A servo's second reduction wheel sits over a fixed tower, 6.8 mm across, that hides the motor's pinion; a bush on top of the tower is the datum for heights. The wheel is driven at 9 mm centres by a 13-tooth pinion of module 0.3, profile shift +0.5, whose teeth reach from 4.7 to 2.2 mm below the datum, and it must turn an 11-tooth pinion of module 0.3, also shifted +0.5, on its own axis, whose teeth are turned down to 3.6 mm from 0.1 to 2.3 mm above it. Another wheel turns 4.7 mm below the datum and a further one 2.7 mm above, while a 6.3 mm pinion on the 9 mm axis begins 2.1 mm below. The ratio is 47:13, the teeth take 41 N at stall, the gearbox is greased, and 30,000 wheels a year are needed.

The teeth have to run well below the place where the torque leaves, with the tower in between. So the wheel is a bell: a toothed rim at the bottom, a sleeve round the tower and a web on top.

The rim has 47 teeth, is 14.4 mm across and 1.8 mm thick, and keeps 0.4 mm from the wheel below and the pinion above. The sleeve's 7.6 mm bore clears the tower by 0.4 mm. Its 9.4 mm outside passes the neighbouring pinion by 9 - 4.7 - 3.15 = 1.15 mm.

The stall torque is 41 N × 7.05 mm = 0.29 N m. The 2.2 mm web has a broached, toothed hole that takes it on the pinion's own teeth, so the press fit can stay light.

I turn and hob it from 7075-T6, at about a third of steel's mass, and hard-anodise the flanks. They see an estimated 890 MPa at stall, so wear must be tested.

The part in FreeCAD (millimetres):

```python
"""Second wheel. A bell that covers the fixed tower.

z = 0 is the rim's underside, 4.3 mm below the datum (the top of the tower's bush), and the web is on top.
Heights (_H) count from the bottom face of the servo, where the datum lies at 27.8.
"""

import math
import FreeCAD as App
import Part
from FreeCAD import Vector


class Teeth:
    def __init__(self, module, count, shift, backlash, topping):
        self.module = module
        self.count = count
        self.shift = shift
        self.backlash = backlash
        self.topping = topping


LEAD_IN = 0.3
MODULES = (0.3, 0.3, 0.3, 0.4)
PINION_TEETH = (10, 13, 11, 13)
WHEEL_TEETH = (50, 47, 49, 42)
FACES = (1, 1.8, 2.7, 4.4)  # of the wheels
PRESSURE_ANGLE = 20
SHIFTS = (0.35, 0.5, 0.5, 0.5)  # plus on the pinion, minus on the wheel
TOPPING = 0.15  # modules off the pinions' tips, which leaves them a land of 0.4 to 0.5 of the module
PINION_BACKLASH = (0.03, 0.03, 0.03, 0.025)  # off each tooth
WHEEL_BACKLASH = (0.07, 0.07, 0.04, 0.025)  # room for the anodising and for moulded centres 0.1 off; least at the output, where it is felt
PINIONS = [Teeth(*mesh, TOPPING) for mesh in zip(MODULES, PINION_TEETH, SHIFTS, PINION_BACKLASH)]
WHEELS = [Teeth(module, count, -shift, backlash, 0) for module, count, shift, backlash in zip(MODULES, WHEEL_TEETH, SHIFTS, WHEEL_BACKLASH)]
WHEEL_GAP = 0.4
STUB_D = {1: 4.2, 2: 3.6, 3: 5.6}  # each pinion's teeth are turned down to this inside its wheel
STUB_PILOT = {1: 3.6, 2: 3, 3: 4.75}  # drilled before the toothed hole is broached
STUB_PRESS = 0.02  # the teeth carry the torque, so a light press is enough
BELL_D, BELL_BORE, BELL_WEB = 9.4, 7.6, 2.2
WHEEL_1_H = 22.1
WHEEL_2_H = WHEEL_1_H + FACES[0] + WHEEL_GAP
OUTPUT_H = WHEEL_2_H + FACES[1] + WHEEL_GAP
WHEEL_3_H = OUTPUT_H + FACES[3] + WHEEL_GAP
BELL_TOP_H = WHEEL_3_H - WHEEL_GAP


def polar(radius, angle):
    return Vector(radius * math.cos(angle), radius * math.sin(angle), 0)


def tip_d(teeth):
    return teeth.module * (teeth.count + 2 + 2 * teeth.shift - 2 * teeth.topping)


def root_d(teeth):
    return teeth.module * (teeth.count - 2.5 + 2 * teeth.shift)


def base_r(teeth):
    return teeth.module * teeth.count / 2 * math.cos(math.radians(PRESSURE_ANGLE))


def half_tooth(teeth, radius):
    """Half the angle that an involute tooth covers at this radius."""
    alpha, there = math.radians(PRESSURE_ANGLE), math.acos(min(base_r(teeth) / radius, 1))
    return (math.pi / 2 + 2 * teeth.shift * math.tan(alpha) - teeth.backlash / teeth.module) / teeth.count + math.tan(alpha) - alpha - math.tan(there) + there


def gear_outline(teeth):
    """Involute spur teeth, the first on +x. The root circle lies inside the base circle."""
    tip, root = tip_d(teeth) / 2, root_d(teeth) / 2
    foot = base_r(teeth)
    flank = [(r, half_tooth(teeth, r)) for r in (foot, (foot + tip) / 2, tip)]
    pitch, edges = 2 * math.pi / teeth.count, []
    for k in range(teeth.count):
        rising = [polar(r, k * pitch - half) for r, half in flank]
        falling = [polar(r, k * pitch + half) for r, half in reversed(flank)]
        gap = [polar(root, k * pitch + a) for a in (flank[0][1], pitch / 2, pitch - flank[0][1])]
        edges += [
            Part.Arc(*rising).toShape(),
            Part.Arc(rising[2], polar(tip, k * pitch), falling[0]).toShape(),
            Part.Arc(*falling).toShape(),
            Part.LineSegment(falling[2], gap[0]).toShape(),
            Part.Arc(*gap).toShape(),
            Part.LineSegment(gap[2], polar(foot, (k + 1) * pitch - flank[0][1])).toShape(),
        ]
    return Part.Face(Part.Wire(edges))


def toothed_hole(stage, height):
    """The broached hole in a wheel that grips the turned-down teeth of this stage's pinion at their tips and flanks."""
    teeth = PINIONS[stage]
    tight = STUB_PRESS / (2 * teeth.module * math.tan(math.radians(PRESSURE_ANGLE)))
    gripped = Teeth(teeth.module, teeth.count, teeth.shift - tight, teeth.backlash, teeth.topping)
    broach = gear_outline(gripped).extrude(Vector(0, 0, height))
    stub = Part.makeCylinder((STUB_D[stage] - STUB_PRESS) / 2, height)
    stub = stub.rotated(Vector(0, 0, 0), Vector(0, 0, 1), 180 / teeth.count)  # keeps the seam between two teeth
    pilot = Part.makeCylinder(STUB_PILOT[stage] / 2, height)
    return broach.common(stub).fuse(pilot)


high = BELL_TOP_H - WHEEL_2_H
bell = Part.makeCylinder(BELL_D / 2, high)
bell = bell.makeChamfer(LEAD_IN, [e for e in bell.Edges if e.CenterOfMass.z > high - 0.01])
wheel = gear_outline(WHEELS[1]).extrude(Vector(0, 0, FACES[1])).fuse(bell)
wheel = wheel.cut(Part.makeCylinder(BELL_BORE / 2, high - BELL_WEB))
wheel = wheel.cut(toothed_hole(2, high))

result = wheel.removeSplitter()
Part.show(result)
```
